This pipe carries mixed process gases from a manifold in a ventilated box to the top of a plasma source. Coordinates in mm from the manifold's outlet: x right, y to the rear, z up.

- Start: (0, 0, 0), leaving upward, butt welded to a 4.6 mm bore.
- The box's roof lies at z 65 to 67. Its only opening is a notch 8 mm wide at x = 323.4, reaching to y = 0 and beyond.
- End: (131.4, −503.7, 89), arriving toward −y, welded to a 1/4 inch face-seal gland of 6.35 mm outside and 4.6 mm bore.
- Between them stands an electrical box with its lid at z = 65, from x −39 to 301 and y −311 to −23. Keep 15 mm above it, for its screws and for hands.
- Dry SF6, C4F8, oxygen and argon; vacuum to 2 bar; no joints on the way.
- One per machine, 40 a year.

With no joints allowed, the pipe is one length of 1/4 inch tube in 316L, 6.35 mm outside with a 0.9 mm wall. Its 4.55 mm bore matches both ends for butt welding.

The notch dictates the route. The tube rises to z = 40, still under the roof, crosses to x = 323.4, and goes up through the notch to z = 89. From there it runs slantwise, level, to the inlet, and turns into the gland's axis for the last 50 mm. Over the electrical box this leaves 89 − 65 − 3.2 = 20.8 mm.

All four bends have the same radius of 19 mm, three times the tube's diameter, so one bending die makes them. The shortest straight, in the riser, is 49 − 2 x 19 = 11 mm. About 930 mm of tube is needed. It is bent over a mandrel, electropolished, and then welded.

The model, in CadQuery:

```python
"""Gas pipe."""

import cadquery as cq

WAY = {"+x": (1, 0, 0), "-x": (-1, 0, 0), "+y": (0, 1, 0), "-y": (0, -1, 0), "+z": (0, 0, 1), "-z": (0, 0, -1)}
ACROSS = {"+x": "+y", "-x": "-y", "+y": "-x", "-y": "+x", "+z": "+x", "-z": "+x"}


def facing(at, way):
    """A frame whose z looks along way; its y is up where way is level."""
    return cq.Plane(at, WAY[ACROSS[way]], WAY[way])


CHAMBER_Y = 955
PUMP_Y = 1360
SHEET = 2
FRAME_TOP = 838
BEARER_H = 34
CHAMBER_Z, CHAMBER_H = FRAME_TOP + BEARER_H, 268
NECK_BACK = 255
SOURCE_Z = CHAMBER_Z + CHAMBER_H
PUMP_BOX_Y = (CHAMBER_Y + NECK_BACK - PUMP_Y, 145)
SOURCE = cq.Vector(0, CHAMBER_Y, SOURCE_Z)
CERAMIC_Z = (18, 218)
TOP_PLATE_Z = (CERAMIC_Z[1], 250)
INLET_Y = (-128, 22)
INLET_AXIS = 12
GAS = facing((0, PUMP_Y + PUMP_BOX_Y[1], 1138), "+y")
GAS_PANEL_Z, GAS_AXIS = (SHEET, 10), 12.7
GAS_Z = GAS_PANEL_Z[1] + GAS_AXIS
GASKET_T = 0.7
MFC_X = -42
MFC_L = 124
GAS_VALVE_L = 71 + 2 * GASKET_T
GLAND_L = 27
MANIFOLD_X, MANIFOLD_Y = MFC_X + MFC_L / 2 + GAS_VALVE_L + GLAND_L + 12, (-125, 175)
GAS_RISER_X = -192
GAS_CROSSING_Y = 215
GAS_BEND = 19
GAS_TUBE = 6.35
GAS_WALL = 0.9
GAS_OUTLET = GAS.toWorldCoords((MANIFOLD_X, MANIFOLD_Y[1], GAS_Z))
INLET_STUB = facing(SOURCE + cq.Vector(0, INLET_Y[1], TOP_PLATE_Z[1] + INLET_AXIS), "+y")
GAS_NUT = facing(INLET_STUB.toWorldCoords((0, 0, GLAND_L)), "+y")


def bent_tube(points, radius, d, inside):
    path = cq.Wire.makePolygon(points).fillet(radius)
    section = cq.Plane(origin=points[0], normal=points[1] - points[0])
    return cq.Workplane(section).circle(d / 2).circle(inside / 2).sweep(path)


def gas_route():
    crossing, riser = (GAS.toWorldCoords((x, GAS_CROSSING_Y, GAS_Z)) - GAS_OUTLET for x in (MANIFOLD_X, GAS_RISER_X))
    end = GAS_NUT.toWorldCoords((0, 0, 20)) - GAS_OUTLET
    return [
        cq.Vector(0, 0, 0),
        crossing,
        riser,
        cq.Vector(riser.x, riser.y, end.z),
        end + cq.Vector(0, 50, 0),
        end,
    ]


pipe = bent_tube(gas_route(), GAS_BEND, GAS_TUBE, GAS_TUBE - 2 * GAS_WALL)

result = pipe
```
